A bracket is needed to hang the left gearmotor of a small robot under its deck, 200 a year. From the axle's middle, with x forward, y left and z up, the deck's underside is at z = 14.2 with countersunk M3 screws coming down at x = -5 and 14, y = 24.5; the gearbox's flat inner face is at y = 31.15, with 3.1 mm through holes at x = 20.6, z = ±8.75 and a 4 mm peg, 2 mm long, at x = 11.25, z = 0. The gearbox is 18.7 mm wide and reaches up to z = 11.15, its 5.4 mm shaft sticks out 9 mm inward at x = z = 0, a warm motor lies ahead of it, and a cell holder fills the space inside y = 19.8 below z = 9.2. A slot in the deck, from x = 28 to 32 and out to y = 20.2, must stay open for leads. The wheel's tread, at y = 66, may be pushed up with 20 N.

The gearbox hangs from its inner face, so the bracket is a flange under the deck with a lug standing down beside the gearbox. I print it in PETG, which stays stiff next to a warm motor where PLA may soften. It is printed on the flange with the lug upright.

The flange is 2.8 mm thick and just clears the gearbox. The lug is 5.5 mm thick and 20 mm wide, and starts at x = 6 to miss the shaft. At the upper bolt 16 mm of width is left: 20 N x 38 mm / 81 mm³ is about 9 MPa across the layers, which PETG holds.

The peg enters a 4.4 mm hole as a pilot. The gearbox bolts run into heat-set inserts fitted from behind the lug, so tightening pulls them in. Two 8 mm bosses, 6.4 mm deep, hold the inserts for the deck's screws and stay clear of the cell holder.

The part in CadQuery (millimetres):

```python
"""Left mount."""

import cadquery as cq

BOX_W = 18.7
BOLT_X = 20.6
BOLT_PITCH = 17.5
PEG_D, PEG_H = 4, 2
MODULE = 0.5
CROWN_PINION, SECOND_WHEEL = (9, 0.45, -1.55, 3), (36, -0.45, -1, 0.8)
LAYSHAFT_X = MODULE * (CROWN_PINION[0] + SECOND_WHEEL[0]) / 2
MOTOR_Y = 40.5
MOUNT_Z = 11.4
MOUNT_T = 2.8
DECK_UNDER = MOUNT_Z + MOUNT_T
M3_HOLE = 3.4
MOUNT_REAR, MOUNT_FRONT, FLANGE_STEP_X, FLANGE_Y = -9.5, 42, 27, 19
LUG_REAR, LUG_FRONT, LUG_T, LUG_BOTTOM = 6, 26, 5.5, -13.5
MOUNT_SCREWS, MOUNT_BOSS_H = [(-5, 24.5), (14, 24.5)], 3.6  # the sunk heads and the inserts centre the mount without play
INSERT_L = 4
M3_INSERT_D = 4
HOLDER_BOSS_D = 8

face, edge = MOTOR_Y - BOX_W / 2, MOTOR_Y + BOX_W / 2
back = face - LUG_T

plate = (
    cq.Workplane("XY", origin=(0, 0, MOUNT_Z))
    .polyline([(MOUNT_REAR, FLANGE_Y), (FLANGE_STEP_X, FLANGE_Y), (FLANGE_STEP_X, back), (MOUNT_FRONT, back), (MOUNT_FRONT, edge), (MOUNT_REAR, edge)])
    .close()
    .extrude(MOUNT_T)
    .edges("|Z")
    .fillet(3)
    .faces("<Z")
    .edges()
    .fillet(MOUNT_T / 2)
)
lug = (
    cq.Workplane("XZ", origin=(0, face, 0))
    .polyline([(LUG_REAR, MOUNT_Z), (LUG_REAR, -4), (BOLT_X - 5, LUG_BOTTOM), (LUG_FRONT, LUG_BOTTOM), (LUG_FRONT, MOUNT_Z)])
    .close()
    .extrude(LUG_T)
    .edges("|Y")
    .filter(lambda e: e.Center().z < 0)
    .fillet(4)
)
bosses = (
    cq.Workplane("XY", origin=(0, 0, DECK_UNDER))
    .pushPoints(MOUNT_SCREWS)
    .circle(HOLDER_BOSS_D / 2)
    .extrude(-(MOUNT_T + MOUNT_BOSS_H))
)
mount = plate.union(lug).union(bosses)

# Inserts for the deck's screws go in from above, those for the gearbox's bolts from behind the lug
mount = (
    mount.copyWorkplane(cq.Workplane("XY", origin=(0, 0, DECK_UNDER)))
    .pushPoints(MOUNT_SCREWS)
    .cboreHole(M3_HOLE, M3_INSERT_D, INSERT_L + 0.4, depth=MOUNT_T + MOUNT_BOSS_H)
)
mount = (
    mount.copyWorkplane(cq.Workplane("XZ", origin=(BOLT_X, back, 0)))
    .rarray(1, BOLT_PITCH, 1, 2)
    .cboreHole(M3_HOLE, M3_INSERT_D, INSERT_L, depth=LUG_T)
)
# The gearbox's peg is its pilot
mount = (
    mount.copyWorkplane(cq.Workplane("ZX", origin=(LAYSHAFT_X, face, 0)))
    .pushPoints([(0, 0)])
    .cskHole(PEG_D + 0.4, PEG_D + 1.4, 90, depth=PEG_H + 0.5)
)

result = mount
```
